We need the panel that closes the front half of one side of a transfer cart, below the deck. Measure u along the side from the cart's middle and z from the floor. It screws to posts with M6 threads at u 252, 730 and 1,225, each at z 78 and 260. A hatch ends at u 230, the frame's channel starts at z 280, and the cart's front face is at u 1,245; the front panel's edge hides behind yours. Stay 50 mm off the floor.

Behind it, at u 458 and z 243, is a lifting eye; a hand with a shackle needs 150 x 100 mm there. A data plate sits at u 630, z 220, on four 3 mm rivets 126 x 68 apart, and a glued direction plate of 140 x 82 at u 1,145, z 220. Our wheel emblem goes at u 915, z 170, cut through so that it can't wear off, within 180 x 130. It takes knocks from boots and pallets. 50 a year.

The panel carries no load but has to survive knocks, so it is 3 mm S235 sheet, laser-cut and painted. Every opening comes from the same cut, and no bend is needed because the posts keep it flat.

It is 1,013 long and 218 high. That leaves 2 mm to the hatch and to the channel, and 60 to the floor, and its front end lies flush with the cart's face. The six screw holes are 6.6 mm for M6. The four rivet holes are 3.1 and get plugged during painting.

The shackle's window is 176 wide and 116 high. I leave it open at the top edge, because the channel closes it there anyway, and round its lower corners by 25 mm.

A wheel cut as closed rings would drop its middle out. So the emblem is a stencil: its arcs stop short of each other and leave bridges of about 8 mm, which hold the islands.

CAD program (OpenSCAD, mm):

```openscad
// Hatch side front skirt.
//
// The origin is the middle of the lower edge, at u 738.5 and 60 above the floor.
// x runs along u, y is up, and z points out of the cart.

$fn = 180;

DECK = 2500;  // the deck's length and width, over a steel strip round its edge
HEIGHT = 500;
FLOOR_GAP = 60;
BAND_T = 5;
HALF = DECK / 2 - BAND_T;  // middle to the painted faces
TOP_T = 8;  // layer on top of the deck plate
PLATE_T = 12;  // deck plate
UNDER_DECK = HEIGHT - TOP_T - PLATE_T;
EDGE_H = 200;
EDGE_Z = UNDER_DECK - EDGE_H;
SKIRT_T = 3;
SEAM = 2;
SKIRT_H = EDGE_Z - SEAM - FLOOR_GAP;
SCREW_LOW = 78;  // heights of the two rows of screws
SCREW_HIGH = 260;
CORNER_U = 1225;
POST_PAIR = 12;
SIDE_SEAM_POST = 240;
SIDE_FRONT_POST = 730;
SIDE_HATCH_W = 460;
WINDOW_U = 458;
WINDOW_W = 176;
WINDOW_Z = 162;
WINDOW_R = 25;
VENT_U = 915;  // wheel-shaped cut-outs
VENT_Z = 170;
VENT_EYE = 30;
VENT_SLOT = [42, 16, 37];  // slot: length, height, place above the eye
VENT_INNER_R = 46;
VENT_INNER_W = 13;
VENT_OUTER_R = 68;
VENT_LINE = 4;
VENT_TOP = 44;
VENT_EAR = 80;
VENT_EAR_LOW = 22;
VENT_TOP_END = 34;
VENT_OUTER_ARCS = [[-85, 36], [-39, 48]];  // start and sweep, with a bridge between them
LABEL_L = 140;
LABEL_H = 82;
LABEL_Z = 220;
DATA_PLATE_U = 630;
RIVET_EDGE = 7;
RIVET_D = 3.1;
CLEAR = 6.6;  // M6, ISO 273
BOTH = [1, -1];

HATCH_EDGE = SIDE_HATCH_W / 2 + SEAM;
span = [HATCH_EDGE, HALF];
eps = 1;

function unit(v) = v / norm(v);
function polar(r, angle) = r * [cos(angle), sin(angle)];
function left(a, b) = let (d = unit(b - a)) [-d.y, d.x];

function arc(centre, r, start, sweep) =
    let (n = ceil($fn * abs(sweep) / 360))
    [for (i = [0:n]) centre + polar(r, start + sweep * i / n)];

// The arc that rounds corner p between its neighbours a and b.
function fillet(a, p, b, r) =
    let (
        u = unit(a - p),
        v = unit(b - p),
        half = acos(u * v) / 2,
        centre = p + unit(u + v) * r / sin(half),
        from = p + u * r / tan(half) - centre
    )
    arc(centre, r, atan2(from.y, from.x), sign(cross(p - a, b - p)) * (180 - 2 * half));

// The section of a folded sheet that lies to the left of a line of corners,
// all of them left turns; radius is the inside one.
module folded(points, thickness, radius) {
    n = len(points) - 1;
    lefts = [for (i = [0:n - 1]) left(points[i], points[i + 1])];
    other = [
        for (i = [0:n])
            let (a = lefts[max(i - 1, 0)], b = lefts[min(i, n - 1)])
            points[i] + (a + b) * (thickness / (1 + a * b))
    ];
    polygon([
        points[0],
        for (i = [1:n - 1])
            each fillet(points[i - 1], points[i], points[i + 1], radius + thickness),
        points[n],
        other[n],
        for (i = [n - 1:-1:1])
            each fillet(other[i + 1], other[i], other[i - 1], radius),
        other[0]
    ]);
}

module slot_arc(r, width, start, sweep) {
    end = start + sweep;
    polygon(concat(
        arc([0, 0], r + width / 2, start, sweep),
        arc(polar(r, end), width / 2, end, 180),
        arc([0, 0], r - width / 2, end, -sweep),
        arc(polar(r, start), width / 2, start + 180, 180)
    ));
}

// The wheel-shaped opening, as a stencil whose islands hang on bridges.
module vent() {
    circle(d = VENT_EYE);
    translate([0, VENT_SLOT[2]])
        square([VENT_SLOT[0], VENT_SLOT[1]], center = true);
    for (flip = [0, 1])
        mirror([flip, 0, 0]) {
            slot_arc(VENT_INNER_R, VENT_INNER_W, -77, 72);
            for (a = VENT_OUTER_ARCS)
                slot_arc(VENT_OUTER_R, VENT_LINE, a[0], a[1]);
            translate([0, VENT_LINE / 2])
                folded([
                    [VENT_OUTER_R, VENT_EAR_LOW - VENT_LINE],
                    [VENT_EAR, VENT_EAR_LOW],
                    [VENT_EAR, VENT_TOP],
                    [VENT_TOP_END, VENT_TOP]
                ], VENT_LINE, 1);
        }
}

module screws() {
    for (u = [SIDE_SEAM_POST + POST_PAIR, SIDE_FRONT_POST, CORNER_U], z = [SCREW_LOW, SCREW_HIGH])
        translate([u, z])
            circle(d = CLEAR);
}

module rivets() {
    for (sx = BOTH, sy = BOTH)
        translate([
            DATA_PLATE_U + sx * (LABEL_L / 2 - RIVET_EDGE),
            LABEL_Z + sy * (LABEL_H / 2 - RIVET_EDGE)
        ])
            circle(d = RIVET_D);
}

// Open at the top edge of the skirt.
module window() {
    translate([WINDOW_U - WINDOW_W / 2, WINDOW_Z])
        offset(r = WINDOW_R)
            translate([WINDOW_R, WINDOW_R])
                square([WINDOW_W - 2 * WINDOW_R, SKIRT_H - 2 * WINDOW_R]);
}

translate([0, 0, -eps + eps])
    linear_extrude(height = SKIRT_T)
        difference() {
            translate([-(span[1] - span[0]) / 2, 0])
                square([span[1] - span[0], SKIRT_H]);
            translate([-(span[0] + span[1]) / 2, -FLOOR_GAP]) {
                screws();
                rivets();
                window();
                translate([VENT_U, VENT_Z])
                    vent();
            }
        }
```
